- The outside handle of a building's entrance door, which also turns the latch on the inside.
- Datum: the turning axis where it meets the leaf's outer skin; y points indoors. The leaf is 52 mm thick.
- It turns in a 16.4 mm bore through the leaf's core and through a plate that covers y = -6 to 0 mm.
- A latch tongue with a 16 mm hole is fixed on it at y = 52.2 to 58.2 mm. The tongue's two arms balance each other.
- A collar with a 16 mm bore is fixed on it at y = -12.2 to -6.2 mm, and slides on from the inner end.
- A lock cylinder of 32 mm diameter sits 185 mm above the axis.
- It turns 90° to unlatch, with an estimated 3 N m, by a gloved hand at down to -40 °C.
- Volume: 40 a year.

One bent rod serves as both spindle and lever, so no joint between them can work loose. It is 16 mm round bar in mild steel, to suit the bore and the holes of tongue and collar, which are welded on. With 40 a year, a single bend needs no special tool.

The lever hangs 150 mm down from the axis, so its own weight keeps the door latched. At that length 3 N m takes 20 N at the end. The rod then sees a shear of 16 x 3,000/(3.14 x 16³) = 4 MPa. The lever can't reach the lock cylinder, whose lower edge is 169 mm from the axis.

The lever's middle lies 60 mm outside the skin, which leaves 46 mm to the plate for a gloved hand. The bend has a 24 mm radius and begins at y = -36 mm, so the collar sits on straight rod. Indoors the rod ends at y = 64 mm, 5.8 mm past the tongue, with room for the weld.

CAD program (build123d, mm):

```python
"""Door handle. Spindle and lever of one bent rod; it hangs down when latched."""

from build123d import *

LEAF_DEPTH = 52
HANDLE_D = 16
SPINDLE_END = LEAF_DEPTH + 12


def disc(d, u=0, v=0):
    return Face(Wire.make_circle(d / 2, Plane((u, v, 0))))


def bent_rod(points, radius, section):
    with BuildPart() as rod:
        with BuildLine() as path:
            FilletPolyline(*points, radius=radius)
        sweep(Plane(points[0], z_dir=Vector(points[1]) - Vector(points[0])) * section, path.wire())
    return rod.part


def door_handle_line():
    return [(0, SPINDLE_END, 0), (0, -60, 0), (0, -60, -150)], 1.5 * HANDLE_D


result = bent_rod(*door_handle_line(), disc(HANDLE_D))
```
